- It holds a small whip antenna under a drone's belly and hides the antenna's cable.
- Datum: the middle of a 4 mm cable hole in the flat underside of the aluminium hub, whose floor is 1.2 mm thick.
- Two 3.4 mm holes lie 8 mm ahead of and behind the datum. Thread-forming screws of 2.9 × 9.5 mm come through them from above.
- The antenna has a foot 5 mm across and 5 mm long. It enters at a point 21 mm below the datum and 1.5 mm inboard, and points down and inboard at 45°.
- A 1.13 mm coaxial cable runs from the hole to the foot.
- The antenna weighs 1 g; vibration and rain are constant. Radio must pass.
- Needed: 400 a year.

The load is tiny, so the antenna's place and the cable's path set the shape. PA12 lets radio pass and takes thread-forming screws. Powder printing makes the slanted and the upright bore together, and no tool is needed.

The top is a rounded bar, 23 × 7 mm and 11 mm deep. It has two 2.3 mm holes, 9.5 mm deep, for the screws. Under its middle stands a block, 11 × 10 mm, that reaches down 24.5 mm. Its lower inboard corner is cut at 45°, so the antenna's 5.1 mm socket enters squarely.

A 6 mm bore, 16.5 mm deep, comes down from the hub to the end of that socket, so that the cable can be drawn through before the antenna is bonded in. By itself, it opens only the top 1.2 mm of the socket's end. Once the foot is fully in, a cable that leaves the middle of its end would meet solid plastic. So a 3 mm hole carries on along the socket's axis, to 7 mm from the slanted face, and the bore stands 1 mm outboard of the datum, so that the cable can turn up into it. The 3 mm hole leaves 1.5 mm of wall on the outboard side. At least 2 mm of wall remains round the bore.

The part in CadQuery (millimetres):

```python
"""Whip mount."""

import cadquery as cq

COAX_HOLE = 4
WHIP_DROP = 21
WHIP_SCREWS = (-8, 8)

WHIP_SEAT = cq.Plane(origin=(-1.5, 0, -WHIP_DROP), xDir=(0, 1, 0), normal=(-1, 0, -1))


def make_whip_mount():
    side = [(-5, 0), (-5, 3.5 - WHIP_DROP), (2, -3.5 - WHIP_DROP), (6, -3.5 - WHIP_DROP), (6, 0)]
    mount = cq.Workplane("XZ").polyline(side).close().extrude(5, both=True)
    mount = mount.faces("<Z").edges(">X").fillet(2)
    flange = cq.Workplane("XY").slot2D(2 * WHIP_SCREWS[1] + 7, 7, 90).extrude(-11)
    return (
        mount.union(flange)
        .copyWorkplane(cq.Workplane("XY"))
        .pushPoints([(0, y) for y in WHIP_SCREWS])
        .hole(2.3, 9.5)
        .copyWorkplane(cq.Workplane("XY"))
        .pushPoints([(1, 0)])
        .hole(COAX_HOLE + 2, WHIP_DROP - 4.5)
        .copyWorkplane(cq.Workplane(WHIP_SEAT))
        .pushPoints([(0, 0)])
        .cboreHole(3, 5.1, 5, 7)  # leads the cable from the foot's end into the upright bore
    )


result = make_whip_mount()
```
